Steering a sliding machine table straight is the task: one of its two ways is gripped from both sides by lips of the saddle, and this part fills the 10 mm gap between a lip and the way's ground side face, 90 mm high, with an oil film of 0.03 mm. Oil at up to 40 bar comes through the lip from two 7 mm drillings, 595 mm to each side of the saddle's middle and 9 mm above the side face's mid-height; the saddle is 1,830 mm long, and its lips are cut back by 65 at each end for oil blocks. The part is bonded to its lip. Cutting forces at a table corner twist the saddle with 42 kN m and push it sideways with 15 kN, so one end of a liner can take 42 / 1.19 + 7.5 = 43 kN, and the yearly need is 48.

What counts here is 43 kN at one end, on a face only 90 mm high. The strip is milled from cast bronze and its running faces are scraped, since bronze can be fitted by hand and runs safely on cast iron if the film fails.

At 70 mm high it stays 10 mm clear of both edges of the way. Two pads, each 400 mm long, stand 1,190 mm apart, because that distance turns the twist into a force the oil can carry. Each has a pocket of 360 x 30 mm with lands 20 wide. With half the lands it works on 380 x 50 mm, and 43 kN / 19,000 mm2 = 23 bar, a little over half the supply. The pad across the way pushes back, so the pocket needs these 23 bar on top of that pad's pressure, which must fall to 17 or less.

The 790 mm between the pads is cut 3 mm deep over the whole height. The pads then can't share pressure, and can resist a twist. A slot of 10 x 28 mm goes through each pocket; it reaches the feed above mid-height, and also if the strip is turned over. The film has its 0.03 only if strip and glue together are 9.97 mm thick. Finished, the bronze is 9.87 mm thick, which leaves 0.1 mm behind it for the glue; at the full 9.97 that layer would use up the film and press the strip 0.07 mm into the way. The running faces are scraped to size on the lip.

The part in FreeCAD (millimetres):

```python
"""Saddle guide liner.

x runs along the way from the saddle's middle, y along the height from the
side face's mid-height, and z = 0 is that face.
"""

import FreeCAD as App
import Part
from FreeCAD import Vector


def about(middle, size):
    return middle - size / 2, middle + size / 2


FILM, PAD, PAD_LAND, POCKET_DEPTH = 0.03, 10, 20, 3
GLUE = 0.1  # between the strip's back and the lip, which lies at z = PAD
GUIDE_PAD = (400, 70, 28, PAD_LAND)
SADDLE_PADS = (-595, 595)


def block(x, y, z):
    """A box between the limits x, y and z."""
    return Part.makeBox(x[1] - x[0], y[1] - y[0], z[1] - z[0], Vector(x[0], y[0], z[0]))


def rounded(x, y, z, radius):
    """A box between the limits x, y and z with its upright edges rounded."""
    box = block(x, y, z)
    upright = [e for e in box.Edges if e.BoundBox.ZLength > (z[1] - z[0]) / 2]
    return box.makeFillet(radius, upright)


def slot(u, width, length, depth):
    """A round-ended slot along y, centred on x = u."""
    r = width / 2
    end = length / 2 - r
    outline = Part.Wire([
        Part.LineSegment(Vector(u + r, -end, 0), Vector(u + r, end, 0)).toShape(),
        Part.Arc(Vector(u + r, end, 0), Vector(u, end + r, 0), Vector(u - r, end, 0)).toShape(),
        Part.LineSegment(Vector(u - r, end, 0), Vector(u - r, -end, 0)).toShape(),
        Part.Arc(Vector(u - r, -end, 0), Vector(u, -end - r, 0), Vector(u + r, -end, 0)).toShape(),
    ])
    return Part.Face(outline).extrude(Vector(0, 0, depth))


def liner_pockets(pad, stations):
    """Each pocket, its inlet, and the gutters between the pads."""
    length, width, inlet, land = pad
    pockets = [rounded(about(u, length - 2 * land), about(0, width - 2 * land), (0, POCKET_DEPTH), 12) for u in stations]
    gutters = [block((a + length / 2, b - length / 2), about(0, width + 30), (0, POCKET_DEPTH)) for a, b in zip(stations, stations[1:])]
    return pockets + gutters + [slot(u, 10, inlet, PAD) for u in stations]


pad = GUIDE_PAD
stations = SADDLE_PADS

strip = block((stations[0] - pad[0] / 2, stations[-1] + pad[0] / 2), about(0, pad[1]), (FILM, PAD - GLUE))
for pocket in liner_pockets(pad, stations):
    strip = strip.cut(pocket)

result = strip.removeSplitter()
Part.show(result)
```
